Under the cargo tray of an indoor robot, one part must carry the tray on four posts, each 30 mm square. Take the middle between the two rear posts as datum: they stand 125 mm either side of it, and the front pair 125 mm ahead of them. The tray's thin plastic floor lies flat on top, held by four M4 screws 120 mm either side, 30 and 270 mm ahead. The cargo stands on a metal floor above it, which rests on spacers at these screws. The worst load is 300 N, centred 224 mm ahead. Fitters reach the fuses through a hatch 204 mm wide that runs from 15 to 285 mm ahead. When the body shell is lowered, a 60 mm wide camera on its front wall passes down on the centreline, reaching back to 290 mm ahead. The shell's walls leave 190 mm each side and 330 mm ahead. The robot is built 100 times a year.

The hatch and the camera's path run into each other, so the plate becomes a U that is open to the front. I laser-cut it from 6 mm 6061, 340 x 330 mm outside, with a 204 mm gap between two legs 68 mm wide.

The legs overhang the front posts, and that sizes the thickness. The load comes down at the tray's screws, and the front two take 300 x (224 - 30)/240 = 243 N. With 121 N on each leg, 145 mm beyond the post, the moment is 17.6 N m. At the post's countersunk hole about 54 mm of width is left, so the stress is 17,600/(54 x 6²/6) = 54 MPa, well within 6061-T6.

M6 countersunk screws hold the plate to the posts, because the tray's floor must lie flat on it. The four M4 threads for the tray go straight through, drilled and tapped in a jig. The outer corners are rounded to 20 mm.

The model, in build123d:

```python
"""Tray plate. The origin is on its underside, 10 mm behind the middle between the rear posts; -Y points ahead and +Z up."""

import functools
import math
from collections import namedtuple
from build123d import *

PITCH = {2.5: 0.45, 3: 0.5, 4: 0.7, 5: 0.8, 6: 1, 8: 1.25, 12: 1.75, 14: 1, 20: 1.5, 22: 1.5}  # M14 to M22 are fine threads
CLEAR = {2.5: 2.9, 3: 3.4, 4: 4.5, 5: 5.5, 6: 6.6, 8: 9}
SUNK_HEAD = 2.24  # ISO 10642, in thread diameters
TRAY_HATCH = (204, 270)
TRAY_HATCH_Y = -160
POST_X = 125
TRAY_POST_Y = (-135, -10)
TRAY_PLATE_T = 6
TRAY_PLATE, TRAY_PLATE_Y = (340, 330), -155
TRAY_SCREWS = [(x, y) for x in (-120, 120) for y in (-280, -40)]
Z = Vector(0, 0, 1)


def point(place, x=0, y=0, z=0):
    return (place * Pos(x, y, z)).position


def way(place, x=0, y=0, z=1):
    return point(place, x, y, z) - place.position


def on(place, spots, z=0):
    return [place * Pos(x, y, z) for x, y in spots]


HOME = Location()
Bore = namedtuple("Bore", "at along d depth through tap tap_depth sink seat ream", defaults=(0, 0, 0, None, 0))


def plain(places, d, depth, through=True):
    """Holes that go down from each place, against its z."""
    return [Bore(p.position, way(p, z=-1), d, depth, through) for p in places]


def tapped(places, m, reach, through=False):
    """Threads for a screw that reaches so far in; in a through hole, reach is the wall."""
    thread = reach if through else math.ceil(2 * (reach + 1.5 * PITCH[m])) / 2
    depth = reach if through else thread + math.ceil(4 * PITCH[m]) / 2
    return [h._replace(tap=m, tap_depth=thread) for h in plain(places, round(round((m - PITCH[m]) * 20) / 20, 2), depth, through)]


def sunk(places, m, wall):
    return [h._replace(sink=round(SUNK_HEAD * m, 2)) for h in plain(places, CLEAR[m], wall)]


def section(profile):
    """A half section for revolving, from (r, z) corners; a third number is a chamfer."""
    with BuildSketch(Plane.XZ) as half:
        Polygon(*broken(profile), align=None)
    return half.sketch


def broken(profile):
    corners = []
    for before, here, after in zip(profile[-1:] + profile, profile, profile[1:] + profile[:1]):
        for other in (before, after) if len(here) > 2 else ():
            part = here[2] / math.dist(here[:2], other[:2])
            corners.append((here[0] + (other[0] - here[0]) * part, here[1] + (other[1] - here[1]) * part))
        if len(here) == 2:
            corners.append(here)
    return corners


def turned(profile):
    with BuildPart() as piece:
        revolve(section(profile), Axis.Z)
    return piece.part


@functools.cache
def cutter(d, depth, through, tap, tap_depth, sink, seat, ream):
    """What drill, tap, reamer and countersink take out, with z along the hole. Threads are plain, at the major diameter."""
    r, past = (tap or ream or d) / 2, 0.6
    mouth = [(sink / 2, -past), (sink / 2, 0), (r, sink / 2 - r)] if sink else [(seat[0] / 2, -past), (seat[0] / 2, seat[1]), (r, seat[1])] if seat else [(r, -past)]
    step = [(r, tap_depth), (d / 2, tap_depth), (d / 2, depth)] if 0 < tap_depth < depth else [(r, depth)]
    end = [(r, depth + past), (0, depth + past)] if through else [*step, (0, depth + 0.3 * d)]
    return turned([(0, -past), *mouth, *end])


def drill(holes):
    add([Plane(h.at, z_dir=h.along).location * cutter(*h[2:]) for h in holes], mode=Mode.SUBTRACT)


TRAY_POSTS = [(s * POST_X, y) for s in (-1, 1) for y in TRAY_POST_Y]


def tray_plate_outline():
    with BuildSketch() as flat:
        with Locations((0, TRAY_PLATE_Y)):
            RectangleRounded(*TRAY_PLATE, 20)
        with Locations((0, TRAY_HATCH_Y - TRAY_HATCH[1] / 2)):  # the hatch, open to the front, where the camera passes
            RectangleRounded(TRAY_HATCH[0], 2 * TRAY_HATCH[1], 12, mode=Mode.SUBTRACT)
    return flat.sketch


TRAY_PLATE_HOLES = sunk(on(HOME, TRAY_POSTS, TRAY_PLATE_T), 6, TRAY_PLATE_T) + tapped(on(HOME, TRAY_SCREWS, TRAY_PLATE_T), 4, TRAY_PLATE_T, True)
outline = tray_plate_outline()
thickness = TRAY_PLATE_T
holes = TRAY_PLATE_HOLES

with BuildPart() as piece:
    extrude(outline, thickness, dir=Z)
    if holes:
        drill(holes)

result = piece.part
```
